Datum for this one: on a toy car's wheel axle at the car's middle; x along the car, y up, z outward. The part closes the gear case at z 29, keeps the grease in and holds the outer end of the wheel shaft. 400,000 a year.

Gears inside: radius 11.2 on the axle, 9.6 at (-6.3, 12.3) with its face at z 32.5, 9.3 at (4.9, 15.9) with its face at z 36.1. Both upper gears push outward on fixed 2 mm pins that end at z 39. The motor's shaft, at (-0.8, 25.9), ends at z 37. The heads of the motor's two screws, 4 mm across, lie 6.2 mm to either side of it along x and stand up to z 30.6. The wheel shaft is about 6 mm thick, with a shoulder at z 37.2. The case holds its inner end in a bearing at about z 22.5.

The wheel puts 25 N on the shaft at z 63, and its hub begins at z 50.6. The body's flank is about z 40.6 to 42.1 and has an arch 10 mm wide over the shaft, its round top centred at y 6. Below lies the chassis. Its floor is at y -13.5, and from z 32.9 its bevelled side rises to y -6.3 at z 40.9, all measured inside. Its lip behind the flank is notched to a radius of 4.8 mm round the shaft. The case offers screw pilots at (16.4, 0.5) and (-16.2, 25), and 1.8 mm pegs at (16.6, 5) and (-13.9, 28.3).

The shaft's overhang decides this part. If the bearing stopped at the cover's face, the wheel would hang some 24 mm out. So the bearing runs on as a tube to z 50, inside the wheel, and leaves 13 mm.

The tube then takes about 25 × 40.5 / 27.5 = 37 N at its end. Over 11.3 mm that bends it with 7 MPa, easy for ABS. The bore is plain and tapers with the shaft, so the play stays near 0.27 mm all along.

A collar of 9.6 mm above the tube reaches into the body's arch with 0.2 mm of play. It passes the wheel's load to the shell.

The rest is a 1.3 mm shell drawn tightly round the gears, its inner face at z 37.4 as the shaft's thrust face. Two bosses reach down round the pins to within 0.2 mm of the upper gears and take their push. The lower edge is bevelled.

The model, in build123d:

```python
"""Gear cover."""

import math
from build123d import *

def sin(angle):
    return math.sin(math.radians(angle))


def cos(angle):
    return math.cos(math.radians(angle))


def tan(angle):
    return math.tan(math.radians(angle))


WALL = 1.5
RIB = 1.1
CASE_CORNER_R = 0.65
ROOT_R = 0.4
DRAFT, CORE_DRAFT = 1.0, 0.6
CLEAR_D = 2.4
BOSS_D = 4.6
PEG_D, PEG_PLAY = 2.2, 0.15
WHEEL_R = 30
AXLE_Z = WHEEL_R
HALF_WIDTH = 42.4
HALF_DECK = 33.5
BELLY_Z = 15
CHINE_Z = 23
SEAM_Z = 24.2
ARCH_W, ARCH_Z, ARCH_PLAY = 10, 36, 0.2
PIN_SLIP_D = 2.1
STAGES = [(0.5, 10, 36), (0.5, 10, 37), (0.6, 10, 36)]  # module, pinion, wheel; from the motor to the axle
STAGE_ANGLES = [120, 18, 117]  # from each wheel toward its pinion
SHIFT = 0.35
CASE_FACE = 29
COVER_Z = 37.4
CASE_WALL = 1.3
GEAR_ROOM = 0.55
SECOND_TEETH = (29.5, 32.5)
FIRST_TEETH = (33.1, 36.1)
GEAR_PLAY = 0.2
GEAR_HUB_D = 4
GEAR_PIN_L = (14, 18)
GEAR_PIN_END = 39
BEARING_D = 6.25
BEARING_BOSS_D, BEARING_END = 9.2, 50  # the bearing reaches into the wheel, so that the shaft overhangs by only 13
MOTOR_SCREW_X = 6.2
COVER_SCREWS, COVER_PEGS = [(16.4, 0.5), (-16.2, 25)], [(16.6, 5), (-13.9, 28.3)]


def gear_centres():
    """Motor, first gear, second gear and axle."""
    centres = [(0, 0)]
    for (module, pinion, wheel), angle in zip(STAGES[::-1], STAGE_ANGLES[::-1]):
        distance = module * (pinion + wheel) / 2
        centres.insert(0, (centres[0][0] + distance * cos(angle), centres[0][1] + distance * sin(angle)))
    return centres


MOTOR_AT, FIRST_AT, SECOND_AT, OUTPUT_AT = gear_centres()


def posts(places, d, root, tip, draft=CORE_DRAFT, mode=Mode.ADD):
    """Round bosses along z: d across at the tip, wider toward the root by their draft."""
    length, on_end = abs(tip - root), (Align.CENTER, Align.CENTER, Align.MIN)
    radii = (d / 2 + length * tan(draft), d / 2)[::1 if tip > root else -1]
    with Locations(*[(x, y, min(root, tip)) for x, y in places]):
        if draft:
            Cone(*radii, length, align=on_end, mode=mode)
        else:
            Cylinder(d / 2, length, align=on_end, mode=mode)


def bores(places, d, mouth, floor, draft=0.0):
    """Cored holes along z, d across at the floor."""
    posts(places, d, mouth, floor, draft, Mode.SUBTRACT)


def lead_in(places, d, mouth, way, size=0.3):
    """The chamfer at the mouth of a hole that runs up (way 1) or down (-1)."""
    bores(places, d - 0.1, mouth, mouth + way * (size + 0.05), 45)


def round_joint(piece, radius):
    """Rounds the corners in which the last feature meets the piece."""
    fillet(piece.edges(Select.NEW), radius)


def cut_facet(point, normal, inset=0.0):
    """Cuts a flat facet, and its mirror image across x = 0 if its normal leans along x."""
    for side in (1, -1) if normal[0] else (1,):
        plane = Plane((side * point[0], *point[1:]), z_dir=(side * normal[0], *normal[1:]))
        split(bisect_by=plane.offset(-inset), keep=Keep.BOTTOM)


def flank_x(z):
    return HALF_WIDTH - (z - SEAM_Z) * tan(DRAFT)


AXIS = [(0, 0)]


def tip_radius(module, teeth, shift):
    return module * (teeth / 2 + 0.95 + shift)


def gear_room(z, grow=0.0):
    """The room round the whole train: the hull of the gears' tips and the motor screws' heads."""
    circles = [(at, tip_radius(module, wheel, -SHIFT) + GEAR_ROOM) for at, (module, _, wheel) in zip((FIRST_AT, SECOND_AT, OUTPUT_AT), STAGES)]
    circles[1:1] = [((MOTOR_AT[0] + way * MOTOR_SCREW_X, MOTOR_AT[1]), 3.8) for way in (1, -1)]
    normals = [math.degrees(math.atan2(b[1] - a[1], b[0] - a[0]) - math.acos((p - q) / math.dist(a, b))) for (a, p), (b, q) in zip(circles, circles[1:] + circles[:1])]
    on = lambda k, angle: (circles[k][0][0] + (circles[k][1] + grow) * cos(angle), circles[k][0][1] + (circles[k][1] + grow) * sin(angle))
    with BuildSketch(Plane.XY.offset(z)) as sketch:
        with BuildLine():
            for k, angle in enumerate(normals):
                ThreePointArc(on(k, normals[k - 1]), on(k, angle - (angle - normals[k - 1]) % 360 / 2), on(k, angle))
                Line(on(k, angle), on((k + 1) % len(circles), angle))
        make_face()
    return sketch.sketch


def case_ears(z):
    """The pads that carry the cover's screws and pegs."""
    with BuildSketch(Plane.XY.offset(z)) as sketch:
        for screw, peg in zip(COVER_SCREWS, COVER_PEGS):
            for place in (screw, peg):
                with Locations(Pos(*place) * Rot(0, 0, math.degrees(math.atan2(12 - place[1], -place[0]))) * Pos(3, 0)):
                    SlotOverall(6 + BOSS_D + 0.6, BOSS_D + 0.6)
    return sketch.sketch


GEAR_PINS = list(zip((FIRST_AT, SECOND_AT), GEAR_PIN_L))


def cover_hull(inset=0.0):
    with BuildPart() as hull:
        extrude(gear_room(CASE_FACE, CASE_WALL - inset), COVER_Z + CASE_WALL - inset - CASE_FACE, taper=CORE_DRAFT)
        cut_facet((0, -6.9, COVER_Z + CASE_WALL), (0, BELLY_Z - CHINE_Z - 0.9, HALF_WIDTH - HALF_DECK - 0.9), inset)  # clears the chassis' bevel
        fillet(hull.edges().filter_by(lambda e: e.bounding_box().min.Z > CASE_FACE + 0.1), CASE_CORNER_R + CASE_WALL - inset)
    return hull.part


outside = COVER_Z + CASE_WALL
with BuildPart() as cover:
    add(cover_hull())
    extrude(case_ears(CASE_FACE), WALL)
    add(cover_hull(CASE_WALL), mode=Mode.SUBTRACT)
    # A collar over the bearing stands under the body's arch and carries the wheel's load into it
    crown, flank = [(0, ARCH_Z - AXLE_Z - 0.1)], flank_x(ARCH_Z + ARCH_W / 2) - 0.1
    posts(crown, ARCH_W - 2 * ARCH_PLAY, outside - 0.5, flank)
    bores(crown, ARCH_W - 2 * (ARCH_PLAY + CASE_WALL), flank, outside, CORE_DRAFT)
    posts(AXIS, BEARING_BOSS_D - 0.1, outside - 0.5, BEARING_END)
    roof = cover.faces().filter_by(Plane.XY).filter_by_position(Axis.Z, outside - 0.1, outside + 0.1).sort_by(SortBy.AREA)[-1]
    fillet(roof.inner_wires().edges(), ROOT_R)
    bores(AXIS, BEARING_D - 0.05, COVER_Z, BEARING_END, CORE_DRAFT)
    lead_in(AXIS, BEARING_D + 0.2, COVER_Z, 1, 0.15)
    pins = [at for at, _ in GEAR_PINS]
    posts(pins, BOSS_D - 0.4, outside, GEAR_PIN_END + RIB)
    # A boss round each pin reaches down to its gear and takes the thrust, inside the ring of moulding gates on the gear's face
    for at, (_, face) in zip(pins, (FIRST_TEETH, SECOND_TEETH)):
        posts([at], GEAR_HUB_D, COVER_Z + 0.5, face + GEAR_PLAY)
        round_joint(cover, ROOT_R)
        bores([at], PIN_SLIP_D, face + GEAR_PLAY, GEAR_PIN_END + GEAR_PLAY)
        lead_in([at], PIN_SLIP_D, face + GEAR_PLAY, 1)
    bores(COVER_SCREWS, CLEAR_D, CASE_FACE, CASE_FACE + WALL)
    bores(COVER_PEGS, PEG_D - 0.4 + PEG_PLAY, CASE_FACE, CASE_FACE + WALL)

result = cover.part
```
